- Floor of an indoor robot carrying 300 kg; 1,000 yearly.
- Datum: floor between the driven wheels; x forward, y left. Upper face z 30; underside above z 20.
- Skin's foot: 896 x 591, ends R1200, corners about R125.
- Wheels Ø166, |y| 252–298, moving 12 up and 12 down; drives Ø120 inboard to |y| 124.
- Castors (±363, ±183) sweep R60.
- Rockers, |y| 236–246, carry the drives and the front castors; they tilt 3.5° each way about x 200, z 83, onto the buffers.
- Ribs, welded: tabs 30 x 5 at x ±170, ±290, y ±112.5.
- Lift bridge, 240 long: M6 at x −130, −30, 66, y ±77; 7.5 kN down at worst.
- Lift's lower stop: Ø36 discs under its guide posts land on the plate at (±150, ±160).
- Belt pulleys Ø69 (x 0) and Ø37 (x −111) leave downward; cover M4 x −132, 28, y ±49.
- Buffers: M6 x −95, 307, y ±241.
- M4, skin: x 172, 280, −125, −185, −315, y ±276; (±424, ±100). Panels (±418, ±40).
- M4, units: x 224, 336, y 0, ±62; (375, −11/75); (368, −75/−21); (−285/−185, 144/252); (−135, −248/−188); (150, ±49); (−280/−220, −240/5); (153/389, ±86).
- Skin's moulding stubs: (±438, 0), (−155, ±285.5).

Nearly everything in the robot stands on this plate, so it is one flat laser-cut sheet with tapped holes. S235 welds to the ribs without trouble.

The lift sets the thickness. Its bridge's bolts sit 33 mm inside the ribs, so 3.75 kN a side over 240 mm bends the plate. At 6 mm that gives about 86 MPa at the bolts. Between them the belt opening leaves only 44 of the 240 mm, so there the bridge must carry the bending. The same 6 mm holds eight turns of an M4 thread.

The outline runs flush with the skin's foot. The wheel openings are 132 mm wide beside the drive and 154 at the wheel. The castor holes have a radius of 64, which clears the sweep by 4 while the castors stand level, and leaves a strip of only 5.7 mm at each corner. The front castors tilt with the rockers, and at full swing come within about 1.2 mm of their holes' rear edges. Slots for the ribs' tabs are 0.6 larger each way, so the frame locates itself before welding.

A 196 x 84 opening lets the belt and pulleys out downward. Four 8 mm holes take the skin's moulding stubs.

CAD program (CadQuery, mm):

```python
"""Base plate."""

import math
import cadquery as cq

LENGTH = 925
WIDTH = 620
BUMPER_OUT = 10
NOSE_X, SIDE_Y = LENGTH / 2 - BUMPER_OUT, WIDTH / 2 - BUMPER_OUT
BOW_R, CORNER_R = 1200, 130
CORNER_Y = SIDE_Y - CORNER_R
BOW_ANGLE = math.asin(CORNER_Y / (BOW_R - CORNER_R))
CORNER_X = NOSE_X - BOW_R + (BOW_R - CORNER_R) * math.cos(BOW_ANGLE)
SIDES = (-1, 1)
CORNERS = ((1, -1), (-1, 1), (1, 1), (-1, -1))
BASE_Z, BASE_TOP = 24, 30
PANEL_SCREW_X = 418
PANEL_SCREW_Y = 40
SHELL_SCREWS = {"front": [(172, 276), (280, 276), (424, 100)], "side": [(-125, 276), (-185, 276)], "rear": [(-315, 276), (-424, 100)]}
SHELL_GATES = {"front": (438, 0), "rear": (-438, 0), "right": (-155, -285.5), "left": (-155, 285.5)}
GATE_HOLE = 8
RIB_Y = 110
RIB_T = 5
CASTOR_ROOM = 64
FRONT_CASTOR, REAR_CASTOR = (363, 183), (-363, 183)
ROCKER_Y = 236
ROCKER_T = 10
BUFFER_X = (-95, 307)
BRIDGE_BOLTS = [(x, 77 * s) for x in (-130, -30, 66) for s in SIDES]
BELT_OPENING = (196, 84)
BELT_COVER_AT = (-52, 0)
BELT_COVER_LAP = 14
BATTERY_X = -250
BAY_SCREWS = [(BATTERY_X + x, y) for x in (-30, 30) for y in (-240, 5)]
TRAY_POSTS = [(x, 86 * s) for x in (153, 389) for s in SIDES]
DRIVER_AT = [(280, y) for y in (-62, 0, 62)]
DRIVER_PITCH = 112
SAFETY_AT = (150, 0)
SAFETY_PITCH = 98
CONVERTER_AT, CONVERTER_PITCH, CONTACTOR_AT, CONTACTOR_PITCH = (375, 32), 86, (368, -48), 54
COMPUTER_AT, COMPUTER_PITCH, RESISTOR_AT, RESISTOR_PITCH = (-235, 198), (100, 108), (-135, -218), 60


def ring(pcd, count, start=0, centre=(0, 0)):
    return [(centre[0] + pcd / 2 * math.cos(a), centre[1] + pcd / 2 * math.sin(a)) for a in (math.radians(start + 360 * k / count) for k in range(count))]


def grid(dx, dy, centre=(0, 0)):
    return sorted({(centre[0] + a * dx / 2, centre[1] + b * dy / 2) for a, b in CORNERS})


def both_sides(points):
    return [(x, y * s) for x, y in points for s in SIDES]


def plan(out=0):
    """The outline of the skin's top edge, moved out by out; the skin's foot lies 4.7 further in."""
    r = CORNER_R + out
    x, y = CORNER_X + r * math.cos(BOW_ANGLE), CORNER_Y + r * math.sin(BOW_ANGLE)
    middle = (BOW_ANGLE + math.pi / 2) / 2
    mx, my = CORNER_X + r * math.cos(middle), CORNER_Y + r * math.sin(middle)
    side = SIDE_Y + out
    face = cq.Workplane("XY", origin=(0, 0, BASE_Z)).moveTo(CORNER_X, side)
    for s in SIDES:
        face = (
            face.lineTo(CORNER_X * s, -side * s)
            .threePointArc((mx * s, -my * s), (x * s, -y * s))
            .threePointArc(((NOSE_X + out) * s, 0), (x * s, y * s))
            .threePointArc((mx * s, my * s), (CORNER_X * s, side * s))
        )
    return face.close()


RIB_TABS, TAB_LENGTH = (-290, -170, 170, 290), 30
BUFFERS = both_sides([(x, ROCKER_Y + ROCKER_T / 2) for x in BUFFER_X])
PANEL_SCREWS = [(a * PANEL_SCREW_X, b * PANEL_SCREW_Y) for a, b in CORNERS]
DRIVER_SCREWS = [p for centre in DRIVER_AT for p in ring(DRIVER_PITCH, 2, 0, centre)]
CONVERTER_SCREWS, CONTACTOR_SCREWS = ring(CONVERTER_PITCH, 2, 90, CONVERTER_AT), ring(CONTACTOR_PITCH, 2, 90, CONTACTOR_AT)
COMPUTER_SCREWS, RESISTOR_SCREWS = grid(*COMPUTER_PITCH, COMPUTER_AT), ring(RESISTOR_PITCH, 2, 90, RESISTOR_AT)
UNIT_SCREWS = DRIVER_SCREWS + CONVERTER_SCREWS + CONTACTOR_SCREWS + COMPUTER_SCREWS + RESISTOR_SCREWS + ring(SAFETY_PITCH, 2, 90, SAFETY_AT)
SKIRT_SCREWS = both_sides(sum(SHELL_SCREWS.values(), []))
BELT_COVER_SCREWS = grid(160, BELT_OPENING[1] + BELT_COVER_LAP, BELT_COVER_AT)

t = BASE_TOP - BASE_Z

# wheel opening, open to the side of the plate
half = [(66, 121), (66, 226), (77, 238), (77, WIDTH)]
wheel_opening = (
    cq.Workplane("XY", origin=(0, 0, BASE_Z))
    .polyline(half + [(-x, y) for x, y in half[::-1]])
    .close()
    .extrude(t)
    .edges("|Z and <Y")
    .fillet(10)
    .edges("|Z")
    .edges(cq.selectors.BoxSelector((-80, 225, BASE_Z - 1), (80, 239, BASE_TOP + 1)))
    .fillet(4)
)

belt_opening = (
    cq.Workplane("XY", origin=(*BELT_COVER_AT, BASE_Z + t / 2))
    .box(*BELT_OPENING, t)
    .edges("|Z")
    .fillet(12)
)

base = (
    plan(-4.7)
    .extrude(t)
    .cut(wheel_opening)
    .cut(wheel_opening.mirror("XZ"))
    .cut(belt_opening)
)

result = (
    base.faces(">Z")
    .workplane(origin=(0, 0, BASE_TOP))
    .pushPoints(both_sides([FRONT_CASTOR, REAR_CASTOR]))
    .circle(CASTOR_ROOM)
    .cutThruAll()
    .pushPoints(both_sides([(x, RIB_Y + RIB_T / 2) for x in RIB_TABS]))
    .rect(TAB_LENGTH + 0.6, RIB_T + 0.6)
    .cutThruAll()
    .pushPoints(SKIRT_SCREWS + PANEL_SCREWS + UNIT_SCREWS + BAY_SCREWS + TRAY_POSTS + BELT_COVER_SCREWS)
    .hole(4)
    .pushPoints(BUFFERS + BRIDGE_BOLTS)
    .hole(6)
    .pushPoints(list(SHELL_GATES.values()))
    .hole(GATE_HOLE)
)
```
